Each jaw of a demolition grapple swings on two greased pivots. Design the bush for one pivot.

- It is pressed into a steel boss with a 60 mm H7 bore, 61 mm long and 90 mm outside. Datum: the boss's inner end.
- A dust seal fills the first 4 mm of the bore.
- A grease nipple enters the boss at 20 mm.
- The pin is hardened and ground to 49.9 mm.
- Beyond the boss's outer end is a 7 mm gap to the jaw's lug. Shims of 51 x 80 mm, about 3 mm thick in all, share it. The jaw also pushes sideways here.
- Load: 132 kN across the pin, swinging slowly through 76 degrees; up to 260 kN, at rest, if one jaw jams.
- Grit and rain; depots replace it with a press.
- 480 a year.

Slow swinging under high pressure suits greased phosphor bronze. The bush starts behind the dust seal and fills the other 57 mm of the boss. A 3.5 mm flange at the outer end, 78 mm across, takes the jaw's side push, so the lug never rubs on the boss. Over the whole 60.5 mm, 132 kN gives 44 MPa. With the grease groove and chamfers taken off it is 48 MPa, and about 95 MPa in a jam, when nothing moves.

The wall is 5 mm. The outside is 0.09 mm over its seat, and the bore is made larger by the same amount, because pressing closes it. About 0.1 mm of play on the pin remains.

Grease enters 16 mm from the bush's inner end. A groove outside, 5 mm wide, leads it round to two 4 mm holes, so the bush can be pressed in at any angle. A matching groove inside spreads it round the pin. Everything is turned and drilled from bronze tube.

The part in FreeCAD (millimetres):

```python
"""Pivot bush. z = 0 is its own inner end, 4 mm in from the boss's inner end; Z runs out toward the jaw's lug."""

import FreeCAD as App
import Part
from FreeCAD import Vector

LEAD = 1                            # lead-in chamfer
PIN_BORE = 50
BUSH_WALL, BUSH_PRESS = 5, 0.09                     # a bush's bore closes to size as it is pressed in
GROOVE_W, GROOVE_DEEP, FEED_D = 5, 1, 4             # grease ways
PIN_WIPER = 4                                       # width of the dust seal at a bush's end
EYE_W = 96
EYE_GAP = 2
KEEPER_ROOM = 15
CRANK_T = 20
INNER_CRANK = EYE_W / 2 + EYE_GAP                   # inner faces
OUTER_CRANK = INNER_CRANK + CRANK_T + EYE_W + 2 * EYE_GAP
FRAME_Y = 256
DOUBLER_T = 12
BOSS_Y = OUTER_CRANK + CRANK_T + KEEPER_ROOM + EYE_GAP
BOSS_L = FRAME_Y + DOUBLER_T - BOSS_Y
BOSS_NIPPLE = 20                                    # from the boss's inner end
THRUST_D = 78
THRUST_T = 3.5


def section(*points):
    """A half section (diameter, z) to revolve about Z."""
    corners = [Vector(d / 2, 0, z) for d, z in points]
    return Part.Face(Part.makePolygon(corners + corners[:1]))


def groove(d, root, start, width):
    return [(d, start), (root, start), (root, start + width), (d, start + width)]


def ends(d, length, lead=LEAD, start=0):
    """A round face with both its ends chamfered; a bore takes a negative lead."""
    return [(d - 2 * lead, start), (d, start + abs(lead)), (d, start + length - abs(lead)), (d - 2 * lead, start + length)]


def drilled(at, along, *steps):
    """The room of a hole from a point along a direction, in steps of (diameter, depth)."""
    return [Part.makeCylinder(d / 2, depth, Vector(*at), Vector(*along)) for d, depth in steps]


def bush_faces(size, length, feed, flange=0):
    """Outside and bore of a bush, each with a grease groove."""
    seat, start = size + 2 * BUSH_WALL, feed - GROOVE_W / 2
    d, free = seat + BUSH_PRESS, size + BUSH_PRESS
    outside = ends(d, length)
    top = [(d, length), (THRUST_D, length), (THRUST_D, length + flange)] if flange else outside[2:]
    bore = ends(free, length + flange, -0.5)
    return ([*outside[:2], *groove(d, seat - 2 * GROOVE_DEEP, start, GROOVE_W), *top],
            [*bore[:2], *groove(free, size + 2 * GROOVE_DEEP, start, GROOVE_W), *bore[2:]])


def bush(size, length, feed, flange=0):
    outside, bore = bush_faces(size, length, feed, flange)
    shell = section(*outside, *bore[::-1]).revolve(Vector(0, 0, 0), Vector(0, 0, 1), 360)
    return shell.cut(drilled((0, -size, feed), (0, 1, 0), (FEED_D, 2 * size)))


PIVOT_BUSH = (PIN_BORE, BOSS_L - PIN_WIPER, BOSS_NIPPLE - PIN_WIPER, THRUST_T)

result = bush(*PIVOT_BUSH)
Part.show(result)
```
